This is a cross frame where the pod of a hand-launched drone narrows into its tail boom. It keeps the thin skin in shape and supports two keel tubes, each pushed with 2.3 kN in a landing. The next supports are 36 mm ahead and 109 mm behind.

Heights are from the floor's top, y from the centre plane. Inside the skin there is about 52 mm of width at the floor and 72 mm at height 41; the top is at 88. The floor is 3 mm thick, with slots 10.2 × 3.2 mm at y ±10.

Keel tubes: 6 mm outside, 5 inside, carbon, at y ±12.9, height 16.3, already in place when the frame comes down on them. Carbon strips, 6 × 0.8 mm, lie on the skin at height 73. A tape 20 mm wide and 0.3 thick covers the top seam.

A 5 mm control rod passes at y 6, height 26; in use it rises 7 mm and sinks 0.9 mm. Cables pass too. 300 a year.

Everything this frame does lies in one plane, so it is a flat profile: 3 mm plywood, cut by laser, light and easy to bond.

The tubes are there first, so their slots open downward. They are 6.2 mm wide with round tops. An open slot stops a tube only sideways and upward, so epoxy must bond it in: free to drop, it would span 36 + 3 + 109 = 148 mm and buckle at 1.8 kN. Held here, a tube has 109 mm free behind it and buckles at π² × 120,000 × 32.9 / 109² = 3.3 kN, above the 2.3 kN that it carries.

Two tabs enter the floor. The tube slots cut into them and leave each about 4.8 mm wide, which is enough to locate the frame while the adhesive sets.

One round window of 58 mm, centred 51 mm above the floor, passes the cables and the rod with its rise. It leaves about 7 mm of wood at the sides. A small rectangular cut squares the window's lower edge around the rod. The rod's underside sinks to 25.9 − 0.9 − 2.5 − 0.2 (for its slope) = 22.3 mm. A cut that ended at 22.2 would leave it 0.1 mm, and the rod might rub, so the cut goes down to height 21.2. That leaves 1.1 mm under the rod, and 3.3 mm of wood beside the tube slot.

Notches clear the carbon strips by 0.3 mm, and a shallow relief at the top, 21 mm wide, clears the seam tape.

The part in build123d (millimetres):

```python
"""Front former, drawn lying flat: x is the brief's y, y is the height above the floor's top, and z runs aft through the plywood."""

import math
from bisect import bisect
from build123d import *

HULL = [
    (43, 23, 127, 173, 150, 2, 2),
    (52, 27, 123, 177, 150, 2, 2),
    (80, 36, 106, 181, 146, 2.3, 2.2),
    (130, 51, 75, 186, 134, 2.8, 2.5),
    (200, 62, 43, 193, 118, 3.1, 2.6),
    (270, 66, 16, 197, 108, 3.3, 2.6),
    (345, 66, 0, 198, 104, 3.5, 2.6),
    (420, 66, -0.8, 195, 104, 3.8, 2.6),
    (505, 62, -1.1, 190, 104, 4, 2.6),
    (560, 55, 12, 186, 108, 4, 2.6),
    (620, 46, 40, 180, 116, 3.6, 2.5),
    (690, 36, 74, 172, 126, 3, 2.3),
    (775, 28, 98, 166, 134, 2.6, 2.2),
    (875, 22, 113, 163, 139, 2.5, 2.2),
    (1040, 17, 124, 161, 143, 2.6, 2.2),
    (1150, 15.5, 129, 161, 145, 2.6, 2.4),
    (1254, 14.5, 135, 160, 148, 2.6, 2.6),
]
HULL_DRAFT = 0.03  # spine and keel fall away from the seam by this slope
SHELL = 1.1
SHOULDER = 0.84
BOND = 0.18
LINING = SHELL + BOND  # what is bonded into the shells lies this far under the skin
SLIP = 0.2
BELLY_Z = 81
LONGERON_W, LONGERON_T, STRIP_BOND = 6, 0.8, 0.2
LONGERON = [(140, 153), (200, 157), (300, 161), (586, 161), (700, 156), (875, 153), (1040, 152.5), (1222, 152.5)]  # x, z
KEEL_TUBE = [(592, 88.2), (875, 121.6), (1215, 139)]
KEEL_TUBE_Y = (14, 6)
KEEL_TUBE_D = 6
FORMER_X = (676, 788, 900)
FORMER_WINDOWS, ROD_RISE = [(0, 135, 58), (0, 138, 36), (-6.5, 141, 14)], (7, 4.7, 2)  # y, z and diameter; how far the tail rod lifts there
TAPE_W = 20
TAPE_T = 0.3
TAIL_Z = 151
BIG_ARM_Z = 15.6
PIVOT_X = 1272
LEVER_R = 28
LEVER_RAKE = 20
ROD_Y = 6
TAIL_SERVO, TAIL_ARM, TAIL_ARM_RAKE = (557, 123), 28, 26  # x and z of the output
PLY = 3
FLOOR_TOP = BELLY_Z + PLY
NOSE_FRAME_X, MAIN_FRAME_X, REAR_FRAME_X, TAB_W = 132, 298, 586, 10
POST_X = 427
POST_TAB = 54
FRAME_TABS = {NOSE_FRAME_X: 12, MAIN_FRAME_X: 50, REAR_FRAME_X: 36, POST_X: POST_TAB, FORMER_X[0]: 10}  # y of the tabs that stand in the floor


def smooth(rows, x):
    """The row at x, on curves that pass through the rows and never overshoot them."""
    def rate(i):
        return [(v - u) / (rows[i + 1][0] - rows[i][0]) for u, v in zip(rows[i], rows[i + 1])]

    def slope(i):
        if i in (0, len(rows) - 1):
            return rate(min(i, len(rows) - 2))
        return [2 * p * q / (p + q) if p * q > 0 else 0 for p, q in zip(rate(i - 1), rate(i))]

    k = min(max(bisect([r[0] for r in rows], x) - 1, 0), len(rows) - 2)
    h = rows[k + 1][0] - rows[k][0]
    t = (x - rows[k][0]) / h
    if not 0 <= t <= 1:
        end = k + (t > 1)
        return [v + p * (x - rows[end][0]) for v, p in zip(rows[end], slope(end))]
    return [(1 + 2 * t) * (1 - t) ** 2 * a + t * (1 - t) ** 2 * h * p + t * t * (3 - 2 * t) * b + t * t * (t - 1) * h * q
            for a, b, p, q in zip(rows[k], rows[k + 1], slope(k), slope(k + 1))]


def lines(*points):
    return [Edge.make_line(a, b) for a, b in zip(points, points[1:]) if (Vector(a) - Vector(b)).length > 1e-6]


def hull_point(x, angle, wall=0.0):
    """A point on the right side, wall under the skin; angle runs from 0 at the keel to 180 at the spine."""
    row, ahead, behind = smooth(HULL, x), smooth(HULL, x - 1), smooth(HULL, x + 1)
    slant = [math.hypot(1, (b - a) / 2) for a, b in zip(ahead, behind)]
    half, mid = row[1] - wall * slant[1], row[4]
    high, n = (row[2] + wall * slant[2] - mid, row[6]) if angle < 90 else (row[3] - wall * slant[3] - mid, row[5])
    s, c = math.sin(math.radians(angle)), abs(math.cos(math.radians(angle)))
    f = (s ** n + c ** n) ** (-1 / n)
    return Vector(x, half * s * f, mid + c * f * (high - math.copysign(HULL_DRAFT * half, high) * s * f))


def hull_angle(x, z, wall=0.0):
    low, high = 0, 180
    for _ in range(30):
        middle = (low + high) / 2
        low, high = (middle, high) if hull_point(x, middle, wall).Z < z else (low, middle)
    return low


def outline(points, radius=0.0):
    """A polygon whose corners are rounded by radius, or by a point's third number."""
    with BuildSketch() as shape:
        area = sum(a[0] * b[1] - a[1] * b[0] for a, b in zip(points, [*points[1:], points[0]]))
        Polygon(*[p[:2] for p in points[::1 if area > 0 else -1]], align=None)
        for p in points:
            if r := p[2] if len(p) > 2 else radius:
                fillet(shape.vertices().sort_by_distance((p[0], p[1], 0))[0], r)
    return shape.sketch.face()


def box_corners(x0, x1, y0, y1):
    return [(x0, y0), (x1, y0), (x1, y1), (x0, y1)]


LEVER_EYE = (LEVER_R * math.sin(math.radians(LEVER_RAKE)), LEVER_R * math.cos(math.radians(LEVER_RAKE)))
TAIL_SERVO_AT = Pos(TAIL_SERVO[0], ROD_Y - BIG_ARM_Z, TAIL_SERVO[1]) * Rot(X=-90)
TAIL_ARM_AT = TAIL_SERVO_AT * Rot(Z=90 - TAIL_ARM_RAKE)
TAIL_PINS = (TAIL_ARM_AT * Pos(TAIL_ARM, 0, BIG_ARM_Z)).position, Vector(PIVOT_X + LEVER_EYE[0], ROD_Y, TAIL_Z + LEVER_EYE[1])
KEEL_TUBE_AT = Plane((KEEL_TUBE[0][0], KEEL_TUBE_Y[0], 0), (KEEL_TUBE[-1][0] - KEEL_TUBE[0][0], KEEL_TUBE_Y[1] - KEEL_TUBE_Y[0], 0), (0, 0, 1)).location
KEEL_TUBE_ARC = Edge.make_three_point_arc(*[(x - KEEL_TUBE[0][0], 0, z) for x, z in KEEL_TUBE])


def strip_section(rows, x):
    """Corners of a carbon strip that lies on the right shell, at the heights that rows give."""
    z, rise = smooth(rows, x)[1], smooth(rows, x + 1)[1] - smooth(rows, x)[1]
    angle = hull_angle(x, z, LINING)
    wall = SHELL + STRIP_BOND - (SHELL - SHOULDER) * min(0, math.sin(math.radians(2 * angle))) ** 2
    reach = LONGERON_W * math.hypot(1, rise) / (hull_point(x, angle + 1, wall) - hull_point(x, angle - 1, wall)).length
    low, high = (hull_point(x, angle + way * reach, wall) for way in (-1, 1))
    inward = Vector(1, 0, 0).cross(high - low).normalized() * LONGERON_T
    return [low, high, high + inward, low + inward]


def longeron_notch(x0, x1, grow=0.3):
    """In y and z: room for the right longeron between x0 and x1, open outward."""
    _, ys, zs = zip(*strip_section(LONGERON, x0), *strip_section(LONGERON, x1))
    return box_corners(min(ys) - grow, 100, min(zs) - grow, max(zs) + grow)


def keel_tube_point(x):
    return (KEEL_TUBE_AT * Pos(KEEL_TUBE_ARC @ ((x - KEEL_TUBE[0][0]) / (KEEL_TUBE[-1][0] - KEEL_TUBE[0][0])))).position


def keel_tube_notch(x):
    """In y and z: seat of the right keel tube in a wall whose rear face lies at x, open downward."""
    (_, y, z), r = keel_tube_point(x), (KEEL_TUBE_D + SLIP) / 2
    return [(y - r, 0), (y + r, 0), (y + r, z + r, r - 0.05), (y - r, z + r, r - 0.05)]


def on_floor(points):
    """The face of an outline in y and z, as the frames are drawn: from the floor up."""
    return outline([(y, z - FLOOR_TOP, *radius) for y, z, *radius in points])


def frame_blank(x, top=None, wall=LINING):
    """A frame seen from behind, from the floor or the keel up to top or to the spine, with its tabs and the longerons' notches."""
    at = min((x, x + PLY), key=lambda v: smooth(HULL, v)[1] + smooth(HULL, v)[3])
    low, high = hull_angle(at, FLOOR_TOP, wall), hull_angle(at, top, wall) if top else 180
    edge = [(p.Y, p.Z - FLOOR_TOP) for p in (hull_point(at, low + (high - low) * k / 16, wall) for k in range(17))]
    edge[0] = (edge[0][0], 0) if x in FRAME_TABS else (0, edge[0][1])
    with BuildSketch() as blank:
        with BuildLine():
            Spline(*edge)
            add(lines(edge[-1], (0, edge[-1][1]), (0, edge[0][1]), edge[0]))
        make_face()
        if x in FRAME_TABS:
            with Locations((FRAME_TABS[x], 0)):
                Rectangle(TAB_W, 2 * PLY - 2 * SLIP)
        if x > LONGERON[0][0]:
            add(on_floor(longeron_notch(x, x + PLY)), mode=Mode.SUBTRACT)
        mirror(about=Plane.YZ)
    return blank.sketch


def tail_rod_z(x):
    (x0, _, z0), (x1, _, z1) = TAIL_PINS
    return z0 + (z1 - z0) * (x - x0) / (x1 - x0)


n = 0

x, (y, z, window), half = FORMER_X[n], FORMER_WINDOWS[n], TAPE_W / 2 + 0.5
rod_z, notch = tail_rod_z(x + PLY / 2), keel_tube_notch(x + PLY)
with BuildPart() as former:
    with BuildSketch():
        add(frame_blank(x))
        add(on_floor(box_corners(-half, half, FLOOR_TOP + 5, 200)) - frame_blank(x, wall=LINING + TAPE_T + 0.1), mode=Mode.SUBTRACT)  # seam tapes
        with Locations((y, z - FLOOR_TOP)):
            Circle(window / 2, mode=Mode.SUBTRACT)
        add(on_floor([(*p, 1) for p in box_corners(ROD_Y - 3.5, ROD_Y + 3.5, rod_z - 4.7, rod_z + ROD_RISE[n] + 3)]), mode=Mode.SUBTRACT)  # the tail rod also sinks 0.9 here
        add([on_floor([(side * v, *rest) for v, *rest in notch]) for side in (1, -1)], mode=Mode.SUBTRACT)
    extrude(amount=PLY)

result = former.part
```
